Datum: middle of the control face's lower edge; y up the face, z out of it.

- Rear shell of a sloping control case; supports the circuit board against key presses.
- Front shell: rim at z −9.2, 115 × 99 mm, from y −9.5 to 89.5, corner radius 4.
- Board: underside at z −10.8. Keys at x ±32, y 10 and 26 (4 N each); a push knob at x 0, y 21.5 (5.5 N).
- Screws run through this shell and the board into the front shell at (±50, 3) and (±50, 80). The lower pair comes through the base, whose pads bear at z −14.5. The upper pair is 2.9 × 9.5 mm, heads 5.5 mm, and needs 6 mm in the front shell.
- A vertical wire chimney, 19 × 10.6 mm in plan, enters at x −14, y 6.6. The case leans 36° from horizontal.
- Yearly quantity: 2,000.

Key presses end up in this shell, so it has to hold the board where fingers push. Four posts stand under it at y 18.5: two midway between the keys at x ±32, and two at x ±12 beside the knob. They are only 1.9 mm tall, so they are stiff at 2.4 mm across.

The shell is a shallow ABS tray, 5.3 mm deep, with 2 mm sides and a 1.8 mm floor. Its flat outside lies on the base's pads.

Bosses at all four screws clamp the board. The upper two are 8.6 mm across, with a 6 mm recess that sinks the screw head 2.2 mm. The 9.5 mm screw then reaches 6.4 mm into the front shell; from the outer face it would reach only 4.2 mm.

The chimney crosses the floor at a slant. It needs 10.6 / cos 36° + 1.8 × tan 36° = 14.4 mm along the slope, so the opening is 15.4 × 19.6 mm.

CAD program (build123d, mm):

```python
"""Case back."""

from math import radians, tan
from build123d import *

WALL, DRAFT, ROOT = 2, 1, 0.6  # mouldings: wall, draft and inside radius
BOARD_T = 1.6
EDGE = 1.5
CHIMNEY = (16.4, 8)
CHIMNEY_T = 1.3
CASE_W, CASE_FROM, CASE_TO, CASE_T, CASE_SPLIT, CASE_CORNER = 115, -9.5, 89.5, 14.5, 9.2, 4
KEYS = [(x, y) for y in (26.1, 10.1) for x in (-32, 32)]
KNOB_Y = 21.5
CASE_SCREWS = [(x, y) for y in (3, 80) for x in (-50, 50)]
LINK_X = -14
LINK_Y = 6


def revolved(*points):
    """The solid that an outline of (r, z) sweeps about z."""
    with BuildPart() as solid:
        with BuildSketch(Plane.XZ):
            Polygon(*points, align=None)
        revolve(axis=Axis.Z)
    return solid.part


def turned(contour):
    return revolved((0, contour[0][1]), *contour, (0, contour[-1][1]))


def post(d, start, end, draft=DRAFT):
    """A round boss or cored hole along z that narrows from start to end."""
    return turned([(d / 2, start), (d / 2 - abs(end - start) * tan(radians(draft)), end)])


def slab(w, l, r, start, end, draft=DRAFT):
    """A block with round corners that narrows from start to end."""
    with BuildPart() as block:
        with BuildSketch(Plane.XY.offset(start)):
            RectangleRounded(w, l, r)
        extrude(amount=abs(end - start), dir=(0, 0, 1 if end > start else -1), taper=draft)
    return block.part


def eased(solid, r, end=-1):
    """The solid with its top edges rounded, or its bottom ones for end = 0."""
    return solid.fillet(r, solid.edges().group_by(Axis.Z)[end])


def case_block(inset, start, end):
    return Pos(0, (CASE_FROM + CASE_TO) / 2) * slab(CASE_W - 2 * inset, CASE_TO - CASE_FROM - 2 * inset, CASE_CORNER - inset, start, end)


inner, board = 1.8 - CASE_T, -CASE_SPLIT - BOARD_T
with BuildPart() as shell:
    add(case_block(0, -CASE_SPLIT, -CASE_T))
    fillet(shell.edges().group_by(Axis.Z)[0], EDGE)
    add(eased(case_block(WALL, -CASE_SPLIT, inner), ROOT, 0), mode=Mode.SUBTRACT)
    with Locations(*[(x, KNOB_Y - 3) for x in (KEYS[0][0], -12, 12, KEYS[1][0])]):  # they carry the board under keys and knob
        add(post(2.4, inner, board))
    with Locations(*CASE_SCREWS[:2]):
        add(post(6.2, inner, board))
    with Locations(*CASE_SCREWS[2:]):
        add(post(8.6, inner, board))
        add(post(6, -CASE_T, board - 1.5), mode=Mode.SUBTRACT)
    with Locations(*CASE_SCREWS):
        Hole(1.6)
    with Locations((LINK_X, LINK_Y + 0.6)):  # for the base's chimney
        add(slab(CHIMNEY[0] + 2 * CHIMNEY_T + 0.6, 15.4, 1, inner, -CASE_T), mode=Mode.SUBTRACT)

result = shell.part
```
